- Carries the swivel of a seat at the end of a level beam.
- Datum: the swivel axis and the beam's centreline. The beam is a 60 wide by 40 high steel tube, leaving at 62° (anticlockwise from x, seen from above).
- A 40 mm spindle turns in two bronze bushes: 44 mm outside, 18 mm long in the hub, with 52 mm flanges 2 mm thick.
- The turntable's underside is 51 mm above the centreline. Room below: 30 mm, of which a cap on the spindle's foot takes the lowest 6 mm.
- A felt ring, 72 to 82 mm across, lies on top.
- An 8 mm stop pin hangs 31 mm from the axis, reaches 4 mm into the hub and must stop 90° either side of 270°.
- A 12 mm locking bolt enters along the beam, 3 mm above its centreline, and reaches 10 mm into the spindle, with 6.3 kN across it.
- Load: 1,472 N, up to 170 mm off the axis.
- 120 a year.

The load tips the spindle with 1,472 N × 0.17 m = 250 N m, so the bushes should be far apart. The hub runs from 22 mm below the beam's centreline to 49 mm above, 71 mm in all. The bushes' middles are then 53 mm apart and take 4.7 kN each, or 6.6 MPa on the bronze.

It is turned from S235 hollow bar, which welds to the beam. The outside is 84 mm, just enough for the felt ring. The 20 mm wall bears the locking bolt: 6.3 kN on 12 × 20 mm is 26 MPa on average. The spindle pushes the bolt 17 mm from the wall's middle, which tips it and raises this to 26 × (1 + 6 × 17 / 20) = 160 MPa at the bore. S235 of this thickness yields at 225 MPa, so the wall holds.

The stop slot is milled 9 mm wide and 5 mm deep. It lies between the bush's flange and the felt, with 0.5 mm to each. Its centreline spans 89.1° each way; the pin's play adds the rest of the 90°. The bolt's hole is drilled and reamed in a jig.

The model, in FreeCAD:

```python
"""Hub, drawn about the swivel axis with its foot at z = 0, 22 mm below the beam's centreline.
HUB_Z and BOLT_Z are heights above the floor, with the seat at its highest."""

import FreeCAD as App
import Part
from FreeCAD import Vector
from math import cos, radians, sin

HUB_D = 84
HUB_Z = (290, 361)
Z = Vector(0, 0, 1)


def polar(r, angle, centre=(0, 0)):
    return centre[0] + r * cos(radians(angle)), centre[1] + r * sin(radians(angle))


BEAM_ANGLE = 28
BUSH_D = 44
STOP_R, SLOT_W, SLOT_DEPTH, SLOT_ANGLE = 31, 9, 5, 89.1  # the stop pin runs in a slot of the hub
HUB_H = HUB_Z[1] - HUB_Z[0]
BOLT_HOLE = 12
BOLT_Z = 315


def stop_slot():
    start, end = 270 - SLOT_ANGLE, 270 + SLOT_ANGLE
    r_in, r_out = STOP_R - SLOT_W / 2, STOP_R + SLOT_W / 2
    a, b = Vector(*polar(r_out, start), 0), Vector(*polar(r_out, end), 0)
    c, d = Vector(*polar(r_in, end), 0), Vector(*polar(r_in, start), 0)
    end_tip = Vector(*polar(SLOT_W / 2, end + 90, polar(STOP_R, end)), 0)
    start_tip = Vector(*polar(SLOT_W / 2, start - 90, polar(STOP_R, start)), 0)
    arcs = [
        Part.Arc(a, Vector(*polar(r_out, 270), 0), b),
        Part.Arc(b, end_tip, c),
        Part.Arc(c, Vector(*polar(r_in, 270), 0), d),
        Part.Arc(d, start_tip, a),
    ]
    return Part.Face(Part.Wire([arc.toShape() for arc in arcs]))


r, outer = BUSH_D / 2, HUB_D / 2
hub = Part.makeCylinder(outer, HUB_H).cut(Part.makeCylinder(r, HUB_H))
hub = hub.makeChamfer(1, [e for e in hub.Edges if isinstance(e.Curve, Part.Circle)])

slot = stop_slot().translated(Vector(0, 0, HUB_H - SLOT_DEPTH)).extrude(Z * SLOT_DEPTH)
hub = hub.cut(slot)

bolt_way = Vector(*polar(1, 90 - BEAM_ANGLE), 0)
hub = hub.cut(Part.makeCylinder(BOLT_HOLE / 2, outer + 1, Vector(0, 0, BOLT_Z - HUB_Z[0]), bolt_way))

result = hub
Part.show(result)
```
